Wanted: the block that carries the end-of-travel buffers for a robot's shoulder, 300 a year.

Datum: the shoulder axis, x to the rear, z up, and y outward from the turret's flat side. That side can be drilled from x = 90 to 240 and z = −132 to −80.

At its rear limit the arm's flank comes down level at z = −75, and should land on two Ø40 × 25 buffers (M8 studs) centred about x = 200, y = 23. At the front limit it arrives on a slope of 53° to level, rising to the rear, through x = 41, z = −120. There it meets one Ø63 × 25 buffer (M10 stud) at y = 33.

Estimated run-on loads are 35 kN on each rear buffer and 87 kN on the front one. The arm's hub sweeps a radius of 101. Fixed screw heads pass below z = −179. As the turret swings, a fixed post also passes: it reaches up to z = −146, and out to 128 from the upright swing axis at x = 165, y = −95. A cable bracket hangs from the block at z = −132 by two M6 screws, at x = 147.5 and 182.5, y = 33.

The loads come in two directions, so I shape the block as a bar with a sloping toe. The bar is 32 mm high and stands 65 mm out from the turret, with the rear buffers on top. The toe slopes 53° at its front end, so the big buffer meets the arm squarely.

The toe is 18 mm thick. At the corner where it joins the bar, 17 mm from the buffer's centre, plain 18 mm would see 87,000×17/(65×18²/6) ≈ 420 MPa, more than ordinary C45 bears. An R35 arc thickens the section there. Its skin may still yield in a full run-on, so the block is inspected afterwards.

Four M12 screws clamp it to the turret, with heads sunk 12 mm. Two Ø12 dowels, reamed through the block into the turret, take the shear. In a front run-on the 87 kN pass 118 mm from the rear dowel, and the dowels are 119.5 mm apart, so the front one takes 86 kN across their line and 35 kN along it, about 93 kN in all. A hardened Ø10 pin shears at some 80 kN, and the screws' grip is no sure help in a blow; a Ø12 pin bears about 115 kN. The pins are 40 mm long and stand 20 mm deep in the turret, so I ask the turret's designer for two Ø12 holes of that depth.

I mill it from C45 square bar, half of the outline from each side. A forging die for 300 a year would save little, as most faces and all holes need machining anyway.

The part in CadQuery (millimetres):

```python
"""Shoulder stop. The origin is on the floor, on the turret's swing axis; the brief's datum lies at x = -165, y = 95, z = 500."""

import math
import cadquery as cq

PITCH = {6: 1, 8: 1.25}
CLEAR = {12: 13.5}


def top(z, x=0, y=0):
    return cq.Plane((x, y, z), (1, 0, 0), (0, 0, 1))


def under(z, x=0, y=0):
    return cq.Plane((x, y, z), (1, 0, 0), (0, 0, -1))


def far(y, x=0, z=0):
    return cq.Plane((x, y, z), (1, 0, 0), (0, 1, 0))


def polar(r, angle):
    return r * math.cos(math.radians(angle)), r * math.sin(math.radians(angle))


def pair(apart):
    return [(-apart / 2, 0), (apart / 2, 0)]


def tapped(part, face, spots, m, depth):
    """Cuts blind threads into a face, each with its core drilled two pitches deeper."""
    return (
        part.copyWorkplane(cq.Workplane(face))
        .pushPoints(spots)
        .cboreHole(m - PITCH[m], m, depth, depth + 2 * PITCH[m])
    )


TURRET_UNDER = 320 + 48
LINK_FACE_Y = 95
TRUNK_CLIP_X = 14
STOP_BUFFER, BUFFER_STUD, BUFFER_Y = (40, 25), (8, 10), 118  # each takes about 150 J and 35 kN in 10 mm
FRONT_BUFFER, FRONT_STUD, FRONT_BUFFER_Y = (63, 25), (10, 14), 128  # it takes about 370 J and 87 kN in 10 mm
STOP_BLOCK_Y, STOP_BLOCK_TOP, STOP_BLOCK_END, TOE_AT, TOE_SLOPE, TOE_T, TOE_ROOT = 160, 400, 78, (-103.5, 365), 53, 18, 35
STOP_BLOCK_Z = (TURRET_UNDER + STOP_BLOCK_TOP) / 2
STOP_BLOCK_PIN = (12, 40)  # hardened, half of its length in the turret; the front one takes about 93 kN
BRACKET_AT = (10 + TRUNK_CLIP_X, 205)
BRACKET_L = 90


def stop_block():
    """A bar, with a toe that slopes down at its front end."""
    along, behind = cq.Vector(*polar(1, TOE_SLOPE)), cq.Vector(*polar(TOE_T, TOE_SLOPE - 90))
    tip = cq.Vector(*TOE_AT) - along * (FRONT_BUFFER[0] / 2 + 0.5)
    heel = tip + behind
    crest = tip + along * ((STOP_BLOCK_TOP - tip.y) / along.y)
    throat = heel + along * ((TURRET_UNDER - heel.y) / along.y)
    corners = [  # x, z, radius
        (tip.x, tip.y, 2),
        (heel.x, heel.y, 14),
        (throat.x, throat.y, TOE_ROOT),
        (STOP_BLOCK_END, TURRET_UNDER, 2),
        (STOP_BLOCK_END, STOP_BLOCK_TOP, 2),
        (crest.x, crest.y, 8),
    ]
    block = (
        cq.Workplane("XZ", origin=(0, STOP_BLOCK_Y, 0))
        .polyline([(x, z) for x, z, _ in corners])
        .close()
        .extrude(STOP_BLOCK_Y - LINK_FACE_Y)
    )
    middle = (STOP_BLOCK_Y + LINK_FACE_Y) / 2
    for x, z, r in corners:
        block = block.edges(cq.selectors.NearestToPointSelector((x, middle, z))).fillet(r)
    return block


stop = stop_block()

# screws and pins to the turret
stop = (
    stop.copyWorkplane(cq.Workplane(far(STOP_BLOCK_Y, 0, STOP_BLOCK_Z)))
    .pushPoints([(35 * k, 0) for k in (-2, -1, 0, 1)])
    .cboreHole(CLEAR[12], 20, 12)
)
stop = (
    stop.copyWorkplane(cq.Workplane(far(STOP_BLOCK_Y, 0, STOP_BLOCK_Z)))
    .pushPoints([(-52.5, 0), (67, 0)])
    .hole(STOP_BLOCK_PIN[0])  # reamed through with the turret
)

# buffers
stop = tapped(stop, top(STOP_BLOCK_TOP, 35, BUFFER_Y), pair(STOP_BUFFER[0] + 2), BUFFER_STUD[0], BUFFER_STUD[1] + 1)
toe_face = cq.Plane(
    (TOE_AT[0], FRONT_BUFFER_Y, TOE_AT[1]),
    (polar(1, TOE_SLOPE)[0], 0, polar(1, TOE_SLOPE)[1]),
    (-polar(1, TOE_SLOPE)[1], 0, polar(1, TOE_SLOPE)[0]),
)
stop = stop.copyWorkplane(cq.Workplane(toe_face)).pushPoints([(0, 0)]).hole(FRONT_STUD[0], TOE_T + 1)

# bracket
stop = tapped(
    stop,
    under(TURRET_UNDER, BRACKET_AT[0], BRACKET_AT[1] + 13 - BRACKET_L),
    [(-41.5, 0), (-6.5, 0)],
    6,
    12,
)

result = stop
```
